In a small diesel engine, the camshaft's gear drives a shaft that carries the oil pump and the governor's flyweights. This part is the driven gear on that shaft.

- The driving gear has 60 teeth of module 2, 20 degrees, 13 mm wide, and turns at 1,500 rpm. The shafts are 90 mm apart.
- The pump's shaft must turn at 3,000 rpm.
- The shaft is 9.94 mm in diameter with one flat, 4 mm from its axis.
- There are 13.2 mm along the shaft between the pump's body and the flyweight carrier.
- Torque: about 0.2 N m, steady.
- Oil splash, up to about 100 °C.
- One per engine, 3,000 a year.

Speed and distance fix the teeth: 30 of module 2 turn twice as fast as 60, and the pitch radii of 30 and 60 mm add up to 90. The gear is 13 mm wide like its partner, which leaves 0.2 mm of end play in the space on the shaft.

The load is tiny. At 30 mm radius, 0.2 N m is 7 N on a tooth, so C45 is left unhardened and nothing is ground. The teeth are cut 0.12 mm thin at the pitch circle for backlash, with rounded roots.

The bore is 9.9 mm, 0.04 tight on the shaft, and has a flat to match. The press fit holds the gear in place and the flat carries the torque, so a keyway isn't needed in so thin a shaft. The blank is turned from bar, the bore broached, and the teeth hobbed.

CAD program (build123d, mm):

```python
"""Pump gear."""

from math import acos, cos, degrees, radians, sin, tan
from build123d import *

GEAR_M = 2
ROOT_FILLET = 0.3  # of the module
TIMING_TEETH = 30
TIMING_X = -70
GEAR_W = 13
ADD = Mode.ADD
CUT = Mode.SUBTRACT


def polar(r, angle, about=(0, 0)):
    return about[0] + r * cos(radians(angle)), about[1] + r * sin(radians(angle))


def corners(w, h, about=(0, 0)):
    return [(about[0] + i * w / 2, about[1] + j * h / 2) for i, j in ((1, -1), (1, 1), (-1, 1), (-1, -1))]


def disc(d, about=(0, 0), bore=0):
    circle = lambda size: Wire.make_circle(size / 2, Plane(origin=about))
    return Face(circle(d), [circle(bore)] if bore else [])


def joined(arcs):
    """The face inside a chain of arcs (start, middle, end) and points, with straight lines between them."""
    edges = []
    for arc, following in zip(arcs, arcs[1:] + arcs[:1]):
        if len(arc) > 1:
            edges.append(Edge.make_three_point_arc(*arc) if len(arc) == 3 else Edge.make_line(*arc))
        if (Vector(arc[-1]) - Vector(following[0])).length > 1e-6:
            edges.append(Edge.make_line(arc[-1], following[0]))
    face = Face(Wire(edges))
    return face if face.normal_at().Z > 0 else -face


def corner_arc(before, corner, after, r):
    a, b = (before - corner).normalized(), (after - corner).normalized()
    half = acos(a.dot(b)) / 2
    return corner + a * (r / tan(half)), corner + (a + b).normalized() * (r / sin(half) - r), corner + b * (r / tan(half))


def corner_cut(before, corner, after, size):
    if size > 0:
        return corner_arc(before, corner, after, size)
    return [corner - (p - corner).normalized() * size for p in (before, after)] if size else [corner]


def corner_cuts(points):
    p = [Vector(q[0], q[1]) for q in points]
    return [corner_cut(p[k - 1], p[k], p[(k + 1) % len(p)], sum(q[2:])) for k, q in enumerate(points)]


def outline(*points):
    """A polygon; a third number rounds that corner, or chamfers it if negative."""
    return joined(corner_cuts(points))


def oblong(w, h, r=0, about=(0, 0)):
    return outline(*[(*p, r) for p in corners(w, h, about)])


def span(u0, u1, v0, v1, r=0):
    return oblong(abs(u1 - u0), abs(v1 - v0), r, ((u0 + u1) / 2, (v0 + v1) / 2))


def gear(module, teeth, first=0, shift=0, backlash=0.12):
    """Involute teeth of 20 degrees with rounded roots, one of them centred on the angle first."""
    pitch = module * teeth / 2
    base, tip, root = pitch * cos(radians(20)), pitch + module * (1 + shift), pitch - module * (1.25 - shift)
    involute = lambda r: degrees(tan(acos(base / r)) - acos(base / r))
    half = lambda r: 90 / teeth + degrees((shift * module * tan(radians(20)) - backlash / 2) / pitch) + involute(pitch) - involute(r)
    low = max(base, root + ROOT_FILLET * module)
    flank, arcs = (low, low + 0.4 * (tip - low), tip), []
    for k in range(teeth):
        a = first + 360 * k / teeth
        for s in (-1, 1):
            side = [polar(r, a + s * half(r)) for r in flank]
            foot = corner_arc(Vector(polar(root, a + s * 180 / teeth)), Vector(polar(root, a + s * half(max(base, root)))), Vector(side[0]), ROOT_FILLET * module)
            arcs += [run[::-s] for run in [foot, side][::-s]]
    return joined(arcs)


def pad(plane, faces, start, end, mode=ADD):
    faces = faces if isinstance(faces, list) else [faces]
    add([Solid.extrude(plane.offset(start) * face, plane.z_dir * (end - start)) for face in faces], mode=mode)


def along_x(faces, start, end, mode=ADD):
    """Extrudes a sketch in (y, z)."""
    pad(Plane.YZ, faces, start, end, mode)


def turned(profile, plane=Plane.XY, mode=ADD):
    """Revolves a profile of (radius, height) about the plane's normal."""
    add(plane * Solid.revolve(Plane.XZ * outline(*profile), 360, Axis.Z), mode=mode)


OIL_PUMP_X = -38
SHAFT_SEAT_D = 20


def gear_hollows(teeth):
    """The forged hollows on both sides of a gear's web."""
    hub, rim = SHAFT_SEAT_D / 2 + 9, GEAR_M * teeth / 2 - 9
    for face, s in ((0, 1), (GEAR_W, -1)):
        turned([(hub - 0.5, face - 2 * s), (hub + 0.6, face + 3.5 * s, 3), (rim - 0.6, face + 3.5 * s, 3), (rim + 0.5, face - 2 * s)], Plane.YZ, CUT)


ROTOR_W = 8
ROTOR_X = OIL_PUMP_X - ROTOR_W
PUMP_NOSE = TIMING_X + GEAR_W + 0.2
PUMP_FLATS = [(4, TIMING_X - 5, PUMP_NOSE - 0.2), (3.1, ROTOR_X, OIL_PUMP_X)]  # from the axis, from, to


def flatted(d, flat):
    """A shaft's section with one flat."""
    return (disc(d) - span(flat, d, -d, d)).face()


PUMP_GEAR_BORE = (9.9, PUMP_FLATS[0][0])
teeth = TIMING_TEETH
first = 90
bore = flatted(*PUMP_GEAR_BORE)
forged = False

with BuildPart() as wheel:
    along_x(gear(GEAR_M, teeth, first), 0, GEAR_W)
    along_x(bore, 0, GEAR_W, CUT)
    if forged:
        gear_hollows(teeth)

result = wheel.part
```
